Wheelchairs roll on to a stair climber over the sloping front of its deck, which is only 2 mm steel. A stiffener is needed under each wheel lane.

Heights are from the floor, distances from the deck's front edge:
- The sheet's underside is 188.4 mm up at the front edge and rises rearward at 16°.
- The stiffener lies against it, centred 45 mm back.
- Two 3 mm steel runners stand on either side of the lane, with 204 mm between their facing sides. They carry the stiffener's ends.
- A ramp slides through underneath. The level tops of its kerbs are at 191 mm and must not touch.
- Load: one wheel, 750 N, in the middle of the lane, 36 mm back.

It is built in permanently and coated with the deck. 300 are needed a year, two per machine.

Height is the scarce thing here. At the stiffener's centre there are only about 10 mm between the sheet and the kerbs, and the slope takes more of that away toward the front. A flat bar makes the best use of it, sawn to length with no other work.

The bar is 204 mm long, to butt between the runners, 30 mm wide and 5 mm thick. Its front lower edge ends 192.3 mm above the floor, 1.3 mm over the kerbs. Anything thicker than about 6.4 mm would touch them.

The wheel's load falls within the bar's width. With its ends welded to the runners, the stress is 750 × 204 / 8 / 125 = 153 MPa. If the welds gave no fixity at all it would be 306 MPa, still below the 355 MPa yield of S355. In mild steel that second case would fail. The sheet above helps, but is not counted.

The part in CadQuery (millimetres):

```python
"""Nose bar: the stiffener, drawn level about its own middle. x runs along it, from runner to runner, and +z faces the sheet."""

import cadquery as cq

DECK_Y = 385
DECK_T = 2
NOSE_BAR = (30, 5)
PLATE_T = 3
PLATE_Y = DECK_Y - DECK_T - PLATE_T  # inner face of the side plates
SILL = 40
SILL_Y = PLATE_Y - SILL  # inner face of the sills
RUNNER_Y = 130
RAMP_PLAY = 3
RAMP_Y = (RUNNER_Y + PLATE_T + RAMP_PLAY, SILL_Y - PLATE_T - RAMP_PLAY)
RAMP_W = RAMP_Y[1] - RAMP_Y[0]


def flat_bar(length, wide, thick):
    return cq.Workplane("XY").box(length, wide, thick)


NOSE_BAR_L = RAMP_W + 2 * RAMP_PLAY

result = flat_bar(NOSE_BAR_L, *NOSE_BAR)
```
